A direct-drive camera joint has a tubular housing, 56 mm outside and 50.05 mm bore, whose open end must be closed and must carry the output bearing. The bearing is 12 x 21 x 5 mm, for a 12 mm shaft that passes out through the end. The motor's winding ends 7.5 mm inside the housing's mouth. Three M3 screws come in radially through the housing, 3.5 mm below its mouth. Outside, an encoder's reading head of 10 x 14 mm is stuck down, 11 to 21 mm from the axis, beside a 20 mm magnet ring on the shaft. The joint carries up to 40 N in slamming, in dry air under a dome. A boat has two such joints; 24 boats are built a year.

What matters is that the bearing runs true to the housing's bore. I turn the cap from 6061-T6 and cut the spigot and the bearing's seat in one chucking, so they share an axis.

The spigot is 50 mm across and 7 mm long, which leaves 0.5 mm to the winding. A rim 56 mm across and 1.5 mm thick stops it on the housing's mouth. The bearing goes in from the motor's side, into a 21 mm seat 5 mm deep, against a lip with an 18 mm hole. The lip holds only the outer ring and lets the shaft through.

The outer face is flat from that hole to the rim, so the reading head has a full seat. Three M3 threads, 6 mm deep, enter the spigot from its side. Radial screws leave the face free. The tap drill stops about 7 mm short of the bearing's seat.

The model, in OpenSCAD:

```openscad
// Joint cap. z = 0 is the back of the housing, whose mouth is at z = 40; the shaft passes out along +z.

$fn = 96;

PITCH = 0.5;  // M3, ISO 261
LEAD_IN = 0.5;
JOINT_D = 56;
JOINT_L = 40;
JOINT_CAP = [7, 1.5];
JOINT_MOTOR_D = 50;
JOINT_BEARING_D = 21;
JOINT_BEARING_W = 5;
TAPPED = 6;  // depth of blind threads

CAP_Z = JOINT_L - JOINT_CAP[0];
CAP_END = JOINT_L + JOINT_CAP[1];
SEAT_END = CAP_Z + JOINT_BEARING_W;

// A hole that goes in against z.
module drill(d, deep, over = 1) {
    translate([0, 0, -deep])
        cylinder(d = d, h = deep + over);
}

// How far the tap drill goes under a blind thread.
function core_depth(deep) = deep + 2.5 * PITCH;

// A blind thread with the rest of its drilled hole.
module tap(d, deep) {
    drill(d, deep);
    drill(d - PITCH, core_depth(deep));
}

// Places that look out of a cylinder about z.
module radial(count, d, z, start = 0) {
    for (k = [0 : count - 1])
        rotate([0, 0, start + k * 360 / count])
            translate([d / 2, 0, z])
                rotate([0, 90, 0])
                    children();
}

// Half section of the lid; each proud corner has a lead-in.
module joint_lid() {
    spigot = JOINT_MOTOR_D / 2;
    rim = JOINT_D / 2;
    seat = JOINT_BEARING_D / 2;
    bore = (JOINT_BEARING_D - 3) / 2;

    polygon([
        // outside, rising
        [spigot - LEAD_IN, CAP_Z],
        [spigot, CAP_Z + LEAD_IN],
        [spigot, JOINT_L],
        [rim - LEAD_IN, JOINT_L],
        [rim, JOINT_L + LEAD_IN],
        [rim, CAP_END - LEAD_IN],
        [rim - LEAD_IN, CAP_END],
        // inside, falling
        [bore + LEAD_IN, CAP_END],
        [bore, CAP_END - LEAD_IN],
        [bore, SEAT_END + LEAD_IN],
        [bore + LEAD_IN, SEAT_END],
        [seat, SEAT_END],
        [seat, CAP_Z + LEAD_IN],
        [seat + LEAD_IN, CAP_Z]
    ]);
}

module cap_screws(d) {
    radial(3, d, CAP_Z + JOINT_CAP[0] / 2, 60)
        children();
}

difference() {
    rotate_extrude()
        joint_lid();
    cap_screws(JOINT_MOTOR_D)
        tap(3, TAPPED);
}
```
